- One of four corner supports that clamp a transformer's laminated core and carry it on a cabinet plate.
- Datum: the plate's surface, the core's end face, and the mounting bolt's centreline. Sideways sizes are positive to the left, seen from outside.
- Mounting bolt: M10 or 3/8 inch, 33.55 mm out from the core face, with 3 mm of adjustment each way in that direction.
- Two 1/4-20 core bolts with 15.9 mm washers, at +4.7 mm sideways, 17.5 and 144.4 mm above the plate. The core's holes are 8 mm.
- The core reaches from 9.5 to 152.4 mm above the plate.
- Free room: 22 mm to the left, 17 mm to the right where the coil begins, 60 mm out from the core, 170 mm high.
- Worst load: 100 N on this foot in any direction, in transport.
- Indoors, 40 °C air. It must conduct to the bolts for earthing.
- 5,000 a year, beside similar supports for the other corners.

A bent strip does this job: one leg flat against the core, one on the plate. I pierce, bend and crop it from 25.4 x 3 mm S235 in a progressive die, which the other corners can share.

The thickness comes from uplift. With the mounting bolt at the outer end of its slot the lever is 36 mm to the middle of the upright leg, and the weakest section is at a core bolt hole, 17.4 mm wide. That gives 100 x 36 / (17.4 x 3² / 6) = 138 MPa, against 235 at yield. In 2 mm it would be about 310.

The slot is 11.2 x 17.5 mm and lets an M10 bolt move 3.75 mm each way. The foot runs to 49.5 mm, which leaves 7 mm of steel round the slot. The upright leg ends level with the core's top, at 152.4 mm.

The inside bend radius equals the thickness. The lower 8 mm hole starts 7.5 mm above the bend, so bending won't pull it oval, and its washer lies on flat steel.

The model, in build123d:

```python
"""Left bracket."""

from build123d import *

TONGUE, STACK, HEIGHT = 57.15, 95, 152.4
LEG = TONGUE / 2
WIDTH = 6 * LEG
CORE_H = 5 * LEG
MID_Z = HEIGHT - CORE_H / 2
BOLT_HOLE, BOLT_EDGE = 8, 8
BOLT_X, BOLT_Z = WIDTH / 2 - BOLT_EDGE, CORE_H / 2 - BOLT_EDGE
BRACKET_W, BRACKET_T, BRACKET_R, FOOT = 25.4, 3, 3, 49.5
MOUNT_X, MOUNT_Y, SLOT_W, SLOT_L = 146.1, 162.1, 11.2, 17.5  # slots for 3/8 inch or M10 bolts
HOLE_OFFSET, SLOT_Y = BOLT_X - MOUNT_X / 2, (MOUNT_Y - STACK) / 2


def angle(reach, rise, width, thickness, radius):
    """A bent strip with its heel on the x axis, one leg along y and one along z."""
    with BuildPart() as strip:
        with BuildSketch(Plane.YZ) as section:
            Rectangle(reach, thickness, align=Align.MIN)
            Rectangle(thickness, rise, align=Align.MIN)
            fillet(section.vertices().sort_by_distance((0, 0))[1], radius)
            fillet(section.vertices().sort_by_distance((0, 0))[0], radius + thickness)
        extrude(amount=width / 2, both=True)
    return strip.part


hand = 1
hole = BOLT_HOLE

with BuildPart() as bracket:
    add(angle(FOOT, HEIGHT, BRACKET_W, BRACKET_T, BRACKET_R))
    with BuildSketch(Plane.XZ):
        with Locations((hand * HOLE_OFFSET, MID_Z)), GridLocations(0, 2 * BOLT_Z, 1, 2):
            Circle(hole / 2)
    extrude(amount=-BRACKET_T, mode=Mode.SUBTRACT)
    with BuildSketch(), Locations((0, SLOT_Y)):
        SlotOverall(SLOT_L, SLOT_W, rotation=90)
    extrude(amount=BRACKET_T, mode=Mode.SUBTRACT)

result = bracket.part
```
